Behind a handling arm's elbow this cover closes an oil-filled gear case and carries three servomotors of about 16 kg each. Seen from behind, from the forearm's axis, the motors centre at (176, 132), (-108, -19) and (52, -97). Each is 146 mm square, with a 130 mm pilot 5 long and four M10 on 165, and drives gears in the case, so its distance from that axis sets their mesh. On the inside, behind the first motor, hangs a reducer with a 130 mm pilot 5 long and eight M10 on 178; it turns against up to 2.9 kN m. The case's rim is 384 mm across, joined by one of 236 around the first motor, with 11 M8 threads and two 10 mm dowels, those on the main rim at radius 179. Oil is filled and drained from behind. Yearly need: 150.

What matters most is where the three motors stand, because that sets the gears' backlash. A flat plate lets all three 130 mm bores be cut in one set-up. I take 6061-T6 plate, plasma cut to outline and then bored, which needs no pattern.

The plate is 30 mm thick. That holds threads of 20 mm from the motors' side and 21 from the reducer's, all blind, so no oil creeps along a screw. The first motor and the reducer share one bore from opposite sides, which puts them in line.

The outline follows the two rims of the case, and adds a rounded 154 mm square under each of the other motors, one corner of which stands out past the rim. Each motor seat has a counterbore for an O-ring. The dowel holes are reamed through cover and case together, once the mesh is right. Two M10 ports fill and drain the case.

The part in CadQuery (millimetres):

```python
"""Rear cover."""

import math
import cadquery as cq

LEAD = 0.6  # the chamfer that leads into a bore or onto a spigot
O_RING_SEAT = 2.3
TOOLING = 8.5  # holes by which the plate is screwed to the machine's table
PITCH = {3: 0.5, 4: 0.7, 5: 0.8, 6: 1, 8: 1.25, 10: 1.5, 12: 1.75, 16: 2, 20: 2.5, 24: 3}
CLEAR = {3: 3.4, 4: 4.5, 5: 5.5, 6: 6.6, 8: 9, 10: 11, 12: 13.5, 16: 17.5, 20: 22, 24: 26}
REAR_COVER_T = 30
BIG_DRUM_D = 384
SMALL_DRUM_D = 236
WHEEL_4, PINION_4 = (5, 64), (5, 24)  # module, teeth
SHAFT_GEAR, MOTOR_GEAR = (2.5, 53), (2.5, 35)
MOTOR_ANGLES = {4: 37, 5: 190, 6: -62}  # about the forearm's axis, from +x toward +y; 4 is the first motor, with the reducer
CASE_BOLTS, CASE_PCD, CASE_SCREW = 8, 178, 10  # of the reducer
MOTOR_ACROSS, MOTOR_PCD, MOTOR_SCREW, MOTOR_PILOT = 146, 165, 10, 130


def polar(r, angle):
    return r * math.cos(math.radians(angle)), r * math.sin(math.radians(angle))


def circle_of(count, pcd):
    """The places of a bolt circle; it starts half a step off the x axis."""
    step = 360 / count
    return [polar(pcd / 2, step / 2 + k * step) for k in range(count)]


def revolved(profile):
    """A solid of revolution about z, from points given as (radius, height)."""
    return cq.Workplane("XZ").polyline(profile).close().revolve(360, (0, 0, 0), (0, 1, 0)).val()


def tapped(plane, at, size, depth):
    """Cutters for blind tapped holes, each with its pilot hole below the thread."""
    r = size / 2
    core, end = r - PITCH[size] / 2, depth + 3 * PITCH[size]
    hole = revolved([(0, 1), (r, 1), (r, -depth), (core, -depth), (core, -end), (0, -end - 0.6 * core)])
    return cq.Workplane(plane).pushPoints(at).eachpoint(lambda loc: hole.moved(loc), True)


def o_ring_d(pilot):
    return pilot + 8


def centres(a, b):
    return a[0] * (a[1] + b[1]) / 2


def motor_at(axis):
    """Where a motor stands on the rear cover: x and y from the forearm's axis."""
    return polar(centres(WHEEL_4, PINION_4) if axis == 4 else centres(SHAFT_GEAR, MOTOR_GEAR), MOTOR_ANGLES[axis])


x4, y4 = motor_at(4)
REAR_SCREWS = [polar(179, a) for a in (82, 110, 140, 226, 252, 334, 358)]
REAR_SCREWS += [(x4 + x, y4 + y) for x, y in (polar(109, a) for a in (-25, 15, 65, 100))]
REAR_DOWELS, REAR_PORTS = [polar(179, a) for a in (125, 239)], [(-20, 125), (-62, -135)]  # the ports fill and drain the gear case

# the outline
plate = (
    cq.Workplane("XY")
    .circle(BIG_DRUM_D / 2)
    .extrude(REAR_COVER_T)
    .union(cq.Workplane("XY").center(x4, y4).circle(SMALL_DRUM_D / 2).extrude(REAR_COVER_T))
)
for axis in (5, 6):
    pad = (
        cq.Workplane("XY")
        .center(*motor_at(axis))
        .rect(MOTOR_ACROSS + 8, MOTOR_ACROSS + 8)
        .extrude(REAR_COVER_T)
        .edges("|Z")
        .fillet(16)
    )
    plate = plate.union(pad)

# screws, dowels, ports and tooling holes, all through
plate = (
    plate.faces(">Z")
    .workplane(origin=(0, 0, REAR_COVER_T))
    .pushPoints(REAR_SCREWS)
    .hole(CLEAR[8])
    .pushPoints(REAR_DOWELS + REAR_PORTS)
    .hole(10)
    .pushPoints([polar(182, a) for a in (96, 265, 346)])
    .hole(TOOLING)
)

# the motors' bores, each with its O-ring seat and lead, and their screws
r, seat_r = MOTOR_PILOT / 2, o_ring_d(MOTOR_PILOT) / 2
bore = revolved([
    (0, 1),
    (seat_r, 1),
    (seat_r, -O_RING_SEAT),
    (r + LEAD, -O_RING_SEAT),
    (r, -O_RING_SEAT - LEAD),
    (r, -REAR_COVER_T - 1),
    (0, -REAR_COVER_T - 1),
])
for axis in MOTOR_ANGLES:
    x, y = motor_at(axis)
    seat = cq.Plane(origin=(x, y, REAR_COVER_T), xDir=(1, 0, 0), normal=(0, 0, 1))
    plate = plate.cut(cq.Workplane(obj=bore.moved(seat.location)))
    plate = plate.cut(tapped(seat, circle_of(4, MOTOR_PCD), MOTOR_SCREW, 20))

# the reducer's screws, from below
below = cq.Plane(origin=(x4, y4, 0), xDir=(1, 0, 0), normal=(0, 0, -1))
plate = plate.cut(tapped(below, circle_of(CASE_BOLTS, CASE_PCD), CASE_SCREW, 21))

result = plate
```
